- Job: upper jaw and handle of a table nutcracker, carrying a soldier figure that should hold it open when swung up and forward.
- Datum: the pivot, on the middle plane.
- Rivet: 6.35 mm shank, on the near side only; underside of its 9 mm head 6.7 mm out.
- Fixed jaw: a lug of 6.5 mm radius fills the far half. Its stop shoulder, 20° below forward, must end the opening at 70°. A flat hump, 42 to 54 mm rearward and 2.5 mm below, takes the lever when shut. The cradle's bottom is 28 mm rearward, 6.4 mm below; keep 8 mm open there.
- Nuts: 16 to 32 mm. 800 N should need 200 N at the hand; 1,530 N must do no damage.
- Room when shut: 150 mm rearward, 95 mm above.
- Indoors, touches food.
- Quantity: 10,000 a year.

A handle 138 mm long gives a ratio of 4.8 when shut, so small nuts need about 165 N. A 32 mm walnut raises the handle and needs about 220 N, over the target. To meet it, the handle's tip must move from 138 mm rearward and 18 mm below the pivot to 149 and 25 mm. With the lever 41° open, its level reach then grows from 116 to 129 mm, and 220 N falls to about 198 N. The hardest nut would bend the neck about 7% more.

Relief on both faces and a high bending load point to grey iron, sand cast and parted on the figure's middle plane. The forms shrink away from the parting, so no cores are needed.

The hardest nut takes 320 N at the hand. That bends the neck, 14 mm wide and about 9.4 mm deep, to about 115 MPa, against 250 at fracture. A 6 mm radius blends it into the handle's peak.

The arch is hollow, with nine teeth 1.3 mm proud. The heel lands on the hump with 10 mm left at the nut. The soldier stands on the arch, where its weight tips forward as the lever opens.

The far half is milled away round the pivot, with a radial face for the stop. A boss lengthens the reamed 6.5 mm hole to 6.45 mm, to limit sideways wag.

CAD program (FreeCAD, mm):

```python
"""Lever, from its pivot. It lies on its side: X points forward, Y up and Z to the near side, with the parting at z = 0."""

import math

import FreeCAD as App
import Part
from FreeCAD import Vector

PIVOT = (55.5, 42)  # from the middle of the fixed jaw's sole
LEVER_HOLE = 6.5
LEAD_IN = 0.3
SEAT_D, SEAT_Z = 10, 6.5  # a faced boss under the head lengthens the lever's bearing
LAP_GAP = 0.05  # from each lug's face to the middle plane
LUG_R = 6.5
LEVER_LAP_R, LAP_EXIT = LUG_R + 1, 140  # the lap's wall leaves its arc at that angle, to run out blunt
LAP_FACE, LAP_CHAMFER = 2.5, 55  # its face that meets the opening stop, and the break at the nose
OPENING = 70  # past 59 the lever's weight holds it open
STOP_ANGLE = -20
DRAFT = 2
PANEL_DEPTH, PANEL_SLOPE, PANEL_R, PANEL_RIM = 1.8, 40, 2.1, 1
TOOTH_PITCH, TOOTH_H = 3, 1.3
HUMP_Y = 39.5  # the closing stop
LEVER_HALF, LEVER_EDGE = 5.5, 2
HEEL_Y = HUMP_Y - PIVOT[1]
ARCH = [(-46, HEEL_Y, 8), (-31, 7.5, 20), (-13, 0.5, 6)]
ARCH_TEETH, ARCH_TEETH_HALF = 9, 3
NECK_HALF, NECK_BLEND = 7, 6  # the neck is wider than the jaw, and is blended into the handle's peak
FLARE = [(-90, NECK_HALF, 0), (-64, NECK_HALF, 15), (-57.5, LEVER_HALF, 10), (20, LEVER_HALF, 0)]  # (x, half width, radius)
LEVER = [(-81, 6.8, 2.4), (-68.5, 4.3, 12), (-56.5, HEEL_Y, 6), *ARCH,  # heel
         (-8.5, 1, 1.5), (-1, -11, 7), (10.5, 0, 7), (10.5, 9, 6.5), (-6, 11.5, 20),  # lug, nose
         (-14, 17.5, 1.5), (-10, 22.5, 4), (-14, 29.5, 4), (-48, 28.5, 5), (-52, 21, 4), (-47.5, 17.5, 1),  # scrolls
         (-56, 11, 14), (-68, 13.7, 20), (-81, 13, 2.4)]  # neck
LEVER_PANEL = [(-57.5, 1, 3), (-47.5, 1.5, 8), (-31, 11, 20), (-4, 0.5, 3), (-22, 17, 6), (-23, 25, 3), (-39, 25, 3),
               (-41.5, 16, 8), (-54.5, 7.5, 3)]
SCROLLS = [((-45.5, 23.5), 4.8, 250, 1), ((-16, 24), 4.4, 290, -1)]  # (eye, radius, angle where the curl starts, hand)
CURL_R, CURL_DEPTH = 1, 0.7
BACK = [(-138.3, -17.8, 0.8, 1), (-137.8, -16.5, 2.2, 2.8), (-136.3, -13, 3, 4.2), (-133, -7.5, 3.3, 4.9), (-127.5, -1.3, 3.4, 5.4),
        (-120, 4.2, 3.4, 5.9), (-111, 8, 3.4, 6.4), (-99, 10.2, 3.6, 7), (-86, 10.8, 3.9, 7.8),
        (-78, 11.1, 4.1, 8.2), (-74, 11.8, 4.2, 8.2), (-71.3, 14, 3.2, 6.8), (-70, 16.8, 2, 4.4), (-69.5, 18.8, 0.8, 1.8)]
FIN_HALF, FIN_EDGE = 3, 1.4
FIN = [(-135.5, -17.5, 1.8), (-129.5, -12.5, 8), (-125.5, -6, 3), (-120, -3.8, 8), (-116.5, 0, 3), (-111.5, 1, 10),
       (-107.5, 3.2, 3), (-102.5, 2.5, 8), (-98.5, 4.4, 3), (-93.5, 2.8, 6), (-88, 5, 3), (-81, -2, 2.2), (-75, 8, 2),
       (-71.5, 8, 1.8), (-71.5, 12.5, 1.8), (-101, 11.5, 40), (-120.5, 4.5, 30), (-133.5, -7.5, 15), (-138, -14.5, 1.8)]
HAT_X, HAT_FLAT = -31.5, 0.5
HAT = [(0, 60, 0), (11.6, 60.5, 1), (12.7, 63.5, 1), (12.5, 64.5, 1), (14.2, 71.5, 2), (6.5, 74.3, 1.5), (3.3, 78.3, 5), (0, 78.3, 0)]
NOTCHES, NOTCH_Y, NOTCH_PITCH, NOTCH_R, NOTCH_DEPTH = 4, 66.5, 6.5, 3, 0.7
HEAD = ([(-32, 66), (-42, 63), (-46, 57), (-49.5, 49), (-47.5, 43), (-42, 38), (-31, 36), (-21, 39), (-17.5, 45), (-14.5, 50),
         (-16.5, 54.5), (-21.5, 62.5)], 0, 6.2)
FORMS = {
    "coat": ([(-32, 46), (-42, 43), (-44, 36), (-43.5, 27), (-40, 19), (-31, 15), (-22, 18), (-15, 26), (-13.5, 35), (-18.5, 43)], 0, 6),
    "coat tail": ([(-43.5, 30), (-42.5, 25.5), (-39, 21.5), (-34, 21), (-35, 25.5), (-40, 28)], 2.5, 6.4),
    "belt": ([(-31, 22.5), (-40, 22), (-40.5, 19), (-31, 18.3), (-21.5, 18.7), (-21.5, 22)], 3.1, 6.1),
    "collar": ([(-28, 42), (-27, 37), (-21, 38), (-18.5, 41), (-22, 43)], 2.5, 6),
    "sleeve": ([(-31.5, 43.5), (-37.5, 41), (-37.8, 31), (-36.5, 20), (-31, 16.5), (-25.5, 20), (-25.5, 31), (-26, 41)], 3, 7),
    "epaulette": ([(-31.5, 45), (-35.5, 42), (-34.5, 38), (-28.5, 38), (-27.5, 42)], 4, 7.6),
    "cuff": ([(-31, 22), (-35.5, 21), (-35.5, 16.5), (-31, 15.5), (-26.5, 16.5), (-26.5, 21)], 3.2, 7.4),
    "hand": ([(-31, 19), (-34.5, 16), (-34.5, 9.5), (-31, 7.5), (-27.5, 9.5), (-27.5, 16)], 3.4, 6.7),
    "sword arm": ([(-22, 38), (-23, 28), (-14, 24.5), (-6, 26), (-4, 34), (-12, 36)], 0, 4.7),
    "sword cuff": ([(-11, 36), (-14, 32), (-14, 26), (-11, 23.5), (-8, 26), (-7.5, 32.5)], 0, 5.3),
    "fist": ([(-3.5, 34), (-8, 32), (-8.5, 27), (-3.5, 24.5), (1.2, 26.5), (1.8, 32)], 0, 4.4),
    "hilt": ([(-3.5, 29), (-8, 26), (-6.5, 21), (-3, 19), (0, 21), (1, 26)], 0, 3.8),
    "blade": ([(9.3, 51.5), (6, 49), (1.5, 43.5), (-4, 38), (-8, 34), (-5, 29), (1.5, 31), (6.5, 38.5), (10.3, 45.5), (10.8, 49.5)], 0, 3.3),
}
TROUSERS, TROUSERS_HALF, TROUSERS_EDGE = [(-38.5, 7, 1.5), (-22.5, 7, 1.5), (-22.5, 18, 1.5), (-38.5, 18, 1.5)], 5.8, 1
DOME = [(1, 0), (0.97, 0.35), (0.89, 0.66), (0.74, 0.87), (0.52, 0.97), (0.3, 1)]  # (size, height) of a form's sections
BUTTONS, BUTTON_AT, BUTTON_PITCH, BUTTON_R = 3, (-23.5, 32), 3.8, 2.2
STRAND_R, STRAND_DEPTH = 1.1, 0.4
HAIR = [((-41, 60), (-47, 54)), ((-37.5, 60), (-48, 50.5)), ((-34, 60), (-47.5, 47.5)), ((-31.5, 59), (-46, 45.5)),
        ((-31.5, 56), (-44.5, 43.5)), ((-31.5, 53), (-42.5, 42)), ((-31.5, 50), (-40, 41))]
FACE = [((-30.5, 61), (-30.5, 44)), ((-29, 51.5), (-17, 49)), ((-29, 47), (-19, 45.5))]  # hairline and the two creases of the moustache

ORIGIN, UP = Vector(0, 0, 0), Vector(0, 0, 1)
LOFT_DEGREE = 8


def polar(r, angle):
    """A vector of that length and direction on the parting."""
    return Vector(r * math.cos(math.radians(angle)), r * math.sin(math.radians(angle)), 0)


def spline(points, **options):
    """A smooth edge through the points."""
    curve = Part.BSplineCurve()
    curve.interpolate(points, **options)
    return curve.toShape()


def solid_of(faces):
    """The solid that the faces close."""
    return Part.makeSolid(Part.makeShell(faces))


def polygon_face(points):
    return Part.Face(Part.makePolygon(points + points[:1]))


def rounding(corners, k):
    """Start, middle, end and centre of the arc that rounds a corner."""
    x, y, r = corners[k]
    corner = Vector(x, y, 0)
    back = (Vector(*corners[k - 1][:2]) - corner).normalize()
    ahead = (Vector(*corners[(k + 1) % len(corners)][:2]) - corner).normalize()
    inward = (back + ahead).normalize()
    half = back.getAngle(ahead) / 2
    reach = r / math.tan(half)
    centre = corner + inward * (r / math.sin(half))
    return corner + back * reach, centre - inward * r, corner + ahead * reach, centre


def outline(corners):
    """A closed line from corners, each rounded to its radius."""
    edges = []
    last = rounding(corners, -1)[2]
    for k, corner in enumerate(corners):
        start, middle, end, _ = rounding(corners, k)
        edges.append(Part.makeLine(last, start))
        if corner[2] > 0:
            edges.append(Part.Arc(start, middle, end).toShape())
        last = end
    return Part.Wire(edges)


def drafted(corners, height, angle=DRAFT):
    """A solid on the parting, from corners taken counterclockwise, with planes and cones that lean in as its sides."""
    inset = height * math.tan(math.radians(angle))
    up = Vector(0, 0, height)
    top, faces = [], []
    for k, (x, y, r) in enumerate(corners):
        start, _, end, centre = rounding(corners, k)
        a, b = start - centre, end - centre
        convex = a.cross(b).z > 0
        top_r = r - inset if convex else r + inset
        tip = centre + (Vector(x, y, 0) - centre) * (top_r / r)
        top.append((tip.x, tip.y, top_r))
        first = a if convex else b
        wedge = Part.makeCone(r, top_r, height, centre, UP, math.degrees(a.getAngle(b)))
        wedge = wedge.rotated(centre, UP, math.degrees(math.atan2(first.y, first.x)))
        faces += [face for face in wedge.Faces if isinstance(face.Surface, Part.Cone)]
    for k in range(len(corners)):
        after = (k + 1) % len(corners)
        side = [rounding(corners, k)[2], rounding(corners, after)[0], rounding(top, after)[0] + up, rounding(top, k)[2] + up]
        faces.append(polygon_face(side))
    faces.append(Part.Face(outline(corners)))
    faces.append(Part.Face(outline(top)).translated(up))
    return solid_of(faces)


def pad(corners, height, edge, angle=DRAFT):
    """A drafted pad on the parting, with its top edge rounded."""
    body = drafted(corners, height, angle)
    return body.makeFillet(edge, [e for e in body.Edges if e.BoundBox.ZMin > height - 0.01])


def panel(corners, face_z):
    """What a sunk panel with sloping sides takes out of the face at that height."""
    return pad(corners, PANEL_DEPTH + 0.1, PANEL_R, PANEL_SLOPE).mirror(ORIGIN, UP).translated(Vector(0, 0, face_z + 0.1))


def form(points, base, crown):
    """A rounded form of the figure, lofted through shrinking copies of its outline."""
    edge = Part.Wire([spline([Vector(x, y, 0) for x, y in points], PeriodicFlag=True)])
    middle = Part.Face(edge).CenterOfMass
    sections = [edge.scaled(size, middle).translated(Vector(0, 0, base + (crown - base) * rise)) for size, rise in DOME]
    return Part.makeLoft(sections, True, False, False, LOFT_DEGREE)


def surface(body, point):
    """The body's highest point over a point of the parting."""
    foot = Vector(*point)
    line = Part.makeLine(foot - UP, foot + UP * 20)
    return Vector(foot.x, foot.y, max(v.Z for v in line.common(body).Vertexes))


def groove(body, points, r, depth):
    """A round groove that follows the body's face and runs out at both ends."""
    lifts = [r + 0.2, *[r - depth] * (len(points) - 2), r + 0.2]
    path = spline([surface(body, p) + Vector(0, 0, lift) for p, lift in zip(points, lifts)])
    start = path.FirstParameter
    section = Part.Wire([Part.makeCircle(r, path.valueAt(start), path.tangentAt(start))])
    return Part.Wire([path]).makePipeShell([section], True, False)


def teeth(hollow, count, height):
    """Vees that point down, evenly spaced along a hollow jaw of three corners and square to it."""
    inset = height * math.tan(math.radians(DRAFT))
    vee = [(0, -TOOTH_H), (TOOTH_H + 1, 1), (-TOOTH_H - 1, 1)]
    tip, top = TOOTH_H - inset * math.sqrt(2), 1 - inset
    top_vee = [(0, -tip), (tip + top, top), (-tip - top, top)]
    start, middle, end, _ = rounding(hollow, 1)
    flank = Part.makeLine(Vector(*hollow[0][:2]), start)
    arc = Part.Arc(start, middle, end).toShape()
    rim = [flank, arc, Part.makeLine(end, Vector(*hollow[2][:2]))]
    solids = []
    for k in range(count):
        along = flank.Length + arc.Length / 2 + (k - (count - 1) / 2) * TOOTH_PITCH
        for edge in rim:
            if along <= edge.Length:
                break
            along -= edge.Length
        u = edge.getParameterByLength(along)
        place, tangent = edge.valueAt(u), edge.tangentAt(u)
        square = UP.cross(tangent)
        low = [place + tangent * x + square * y for x, y in vee]
        high = [place + tangent * x + square * y + UP * height for x, y in top_vee]
        sides = [[low[i - 1], low[i], high[i], high[i - 1]] for i in range(3)]
        solids.append(solid_of([polygon_face(points) for points in [low, high, *sides]]))
    return solids


def lever_lap_wall():
    """Corners of the lap's wall: a tangent at the rear, an arc, the radial face that lands on the opening stop, and a chamfer."""
    angle = STOP_ANGLE + OPENING
    rear = polar(LEVER_LAP_R, LAP_EXIT)
    front = polar(LEVER_LAP_R, angle)
    knee = front + polar(LAP_FACE, angle)
    return rear + polar(15, LAP_EXIT + 90), rear, front, knee, knee + polar(8, angle + LAP_CHAMFER)


def lever_lap():
    """The room in the lever for the fixed lug and its shoulder."""
    start, rear, front, knee, end = lever_lap_wall()
    out = 2 * LEVER_LAP_R
    crest = polar(LEVER_LAP_R, (LAP_EXIT + STOP_ANGLE + OPENING) / 2)
    corners = [front, knee, end, Vector(out, end.y, 0), Vector(out, -out, 0), Vector(start.x, -out, 0), start, rear]
    wall = Part.Wire(Part.makePolygon(corners).Edges + [Part.Arc(rear, crest, front).toShape()])
    return Part.Face(wall).translated(Vector(0, 0, LAP_GAP)).extrude(Vector(0, 0, -2 * LEVER_HALF))


def soldier():
    """The near half of the figure, up to the hat."""
    figure = form(*HEAD)
    strands = [[Vector(*a) + (Vector(*b) - Vector(*a)) * t for t in (0, 0.15, 0.38, 0.62, 0.85, 1)] for a, b in HAIR + FACE]
    figure = figure.cut([groove(figure, strand, STRAND_R, STRAND_DEPTH) for strand in strands])
    figure = figure.fuse(pad(TROUSERS, TROUSERS_HALF, TROUSERS_EDGE))
    for shape in FORMS.values():
        figure = figure.fuse(form(*shape))
    row = [(BUTTON_AT[0], BUTTON_AT[1] + BUTTON_PITCH * (k - (BUTTONS - 1) / 2)) for k in range(BUTTONS)]
    buttons = [surface(figure, p) - Vector(0, 0, BUTTON_R / 2) for p in row]
    return figure.multiFuse([Part.makeSphere(BUTTON_R, p) for p in buttons])


def hat():
    crown = Part.Face(outline(HAT)).revolve(ORIGIN, Vector(0, 1, 0), 360)
    flat = App.Matrix()
    flat.A33 = HAT_FLAT
    crown = crown.transformGeometry(flat)
    notches = [surface(crown, (NOTCH_PITCH * (k - (NOTCHES - 1) / 2), NOTCH_Y)) for k in range(NOTCHES)]
    centres = [Vector(p.x, p.y, side * (p.z + NOTCH_R - NOTCH_DEPTH)) for p in notches for side in (1, -1)]
    crown = crown.cut([Part.makeSphere(NOTCH_R, p) for p in centres])
    return crown.translated(Vector(HAT_X, 0, 0))


def handle_back():
    """The near half of the handle's round back, with a plane on the parting."""
    points = [Vector(x, y, 0) for x, y, _, _ in BACK]
    steps = [0.0]
    for a, b in zip(points, points[1:]):
        steps.append(steps[-1] + (b - a).Length)
    spine = spline(points, Parameters=steps)
    sections = []
    for point, step, (_, _, high, wide) in zip(points, steps, BACK):
        across = spine.tangentAt(step).cross(UP) * high
        ellipse = Part.Ellipse(point + UP * wide, point + across, point)
        arc = Part.ArcOfEllipse(ellipse, -math.pi / 2, math.pi / 2).toShape()
        sections.append(Part.Wire([arc, Part.makeLine(point + across, point - across)]))
    back = Part.makeLoft(sections, True, False, False, LOFT_DEGREE)

    sole = min(back.Faces, key=lambda face: face.CenterOfMass.z)
    flat = Part.makeFace(sole.OuterWire, "Part::FaceMakerBullseye").Faces[0]
    if flat.normalAt(0, 0).z > 0:
        flat.reverse()
    return solid_of([face for face in back.Faces if not face.isSame(sole)] + [flat])


def lever_blank():
    """The near half of the lever's body, with the handle's round back."""
    blank = drafted(LEVER, NECK_HALF + 1)
    above = [(x, 2 * NECK_HALF, 0) for x, _, _ in (FLARE[-1], FLARE[0])]
    flare = Part.Face(outline(FLARE + above)).rotated(ORIGIN, Vector(1, 0, 0), 90)
    blank = blank.cut(flare.translated(Vector(0, -40, 0)).extrude(Vector(0, 80, 0)))
    # the rim of the flared face, without the lines across it
    rim = [e for e in blank.Edges if e.BoundBox.ZMin > LEVER_HALF - 0.5 and e.BoundBox.XLength > 0.001]
    blank = blank.makeFillet(LEVER_EDGE, rim)

    blank = blank.fuse(handle_back()).removeSplitter()
    # where the front of the handle's peak meets the top of the neck
    peak = Vector(-68.6, 13.4, 2.5)
    return blank.makeFillet(NECK_BLEND, [min(blank.Edges, key=lambda e: (e.CenterOfMass - peak).Length)])


def lever_casting():
    lever = lever_blank().cut(panel(LEVER_PANEL, LEVER_HALF))
    tops = [face for face in lever.Faces if isinstance(face.Surface, Part.Plane) and face.normalAt(0, 0).z > 0.9999]
    rim = [edge for face in tops for wire in face.Wires if not wire.isSame(face.OuterWire) for edge in wire.Edges]
    lever = lever.makeFillet(PANEL_RIM, rim)
    for eye, r, start, hand in SCROLLS:
        curl = [Vector(*eye) + polar(r * (1 - k / 11), start + hand * 36 * k) for k in range(10)]
        lever = lever.cut(groove(lever, curl, CURL_R, CURL_DEPTH))
    lever = lever.multiFuse(teeth(ARCH, ARCH_TEETH, ARCH_TEETH_HALF))
    lever = lever.fuse(pad(FIN, FIN_HALF, FIN_EDGE))
    lever = lever.fuse(soldier())
    lever = lever.fuse(lever.mirror(ORIGIN, UP))
    return lever.fuse(hat())


lever = lever_casting()
lever = lever.fuse(Part.makeCone(SEAT_D / 2, SEAT_D / 2 - SEAT_Z * math.tan(math.radians(DRAFT)), SEAT_Z))
lever = lever.cut(lever_lap())
hole = Part.makeCylinder(LEVER_HOLE / 2, SEAT_Z - LEAD_IN)
hole = hole.fuse(Part.makeCone(LEVER_HOLE / 2, LEVER_HOLE / 2 + LEAD_IN, LEAD_IN, Vector(0, 0, SEAT_Z - LEAD_IN)))
lever = lever.cut(hole)

result = lever
Part.show(result)
```
